A belt inside a robot's elbow is checked and tensioned through a window, which needs a removable lid.

Datum is the window's centre on a flat, upright face. The window is 30 wide (x) and 66 high (y). Two M3 threads lie at (6, 40) and (6, −40). Two recessed screw heads at (−7, ±43) sit 0.5 below the face and may be covered.

A round reducer flange, 86 across, stands on the same face with its centre at (64, 0). The forearm turns past, 17 in front of the face. The lid keeps dust and weld spatter off the belt and carries no load. It comes off only for service. Quantity: 150 a year.

A flat lid on a flat face needs no folds, so it is laser cut from 1.52 DC01 sheet, tumbled to take off the burrs, and powder coated.

It measures 37 x 92. That laps the window by 3.5 at each side and by 13 at the ends, where the screws are. The reducer's flange comes to x = 21 and the lid's edge to x = 18.5, so 2.5 stays free. A wider lap on that side would soon touch.

Two 3.4 holes take M3 button heads. Sheet and heads together stand about 3.2 out, far inside the 17 before the forearm. The corners are rounded by 8.

The part in FreeCAD (millimetres):

```python
"""Roll hatch. The origin is on the reducer's axis, in the face that the lid lies on; the window's centre, the brief's datum, is at x = -64."""

import FreeCAD as App
import Part
from FreeCAD import Vector


def grid(w, h, x=0, y=0):
    return [(x + i * w / 2, y + j * h / 2) for i, j in ((1, 1), (-1, 1), (-1, -1), (1, -1))]


def tile(w, h, r, x=0, y=0):
    """A rectangle with round corners."""
    arcs = [Part.makeCircle(r, Vector(*p, 0), Vector(0, 0, 1), 90 * k, 90 * k + 90)
            for k, p in enumerate(grid(w - 2 * r, h - 2 * r, x, y))]
    edges = []
    for arc, after in zip(arcs, arcs[1:] + arcs[:1]):
        start, end = arc.valueAt(arc.LastParameter), after.valueAt(after.FirstParameter)
        edges += [arc, Part.LineSegment(start, end).toShape()]
    return Part.Face(Part.Wire(edges))


CLEAR = {3: 3.4, 4: 4.5, 5: 5.5, 6: 6.6, 8: 9, 12: 14}

HATCH, HATCH_X = (30, 66), -64  # the window, for checking and tensioning the belt with the forearm rolled over; to change the belt, the wrist is unplugged and the reducer drawn
HATCH_HOLES = [(HATCH_X + 6, y) for y in (-40, 40)]


def sheet(outline, thickness, *holes):
    """A flat plate with round holes (d, x, y)."""
    plate = outline.extrude(Vector(0, 0, thickness))
    for d, x, y in holes:
        plate = plate.cut(Part.makeCylinder(d / 2, thickness + 2, Vector(x, y, -1)))
    return plate


SKIN_T = 1.52

result = sheet(tile(HATCH[0] + 7, HATCH[1] + 26, 8, HATCH_X), SKIN_T, *[(CLEAR[3], *p) for p in HATCH_HOLES])
Part.show(result)
```
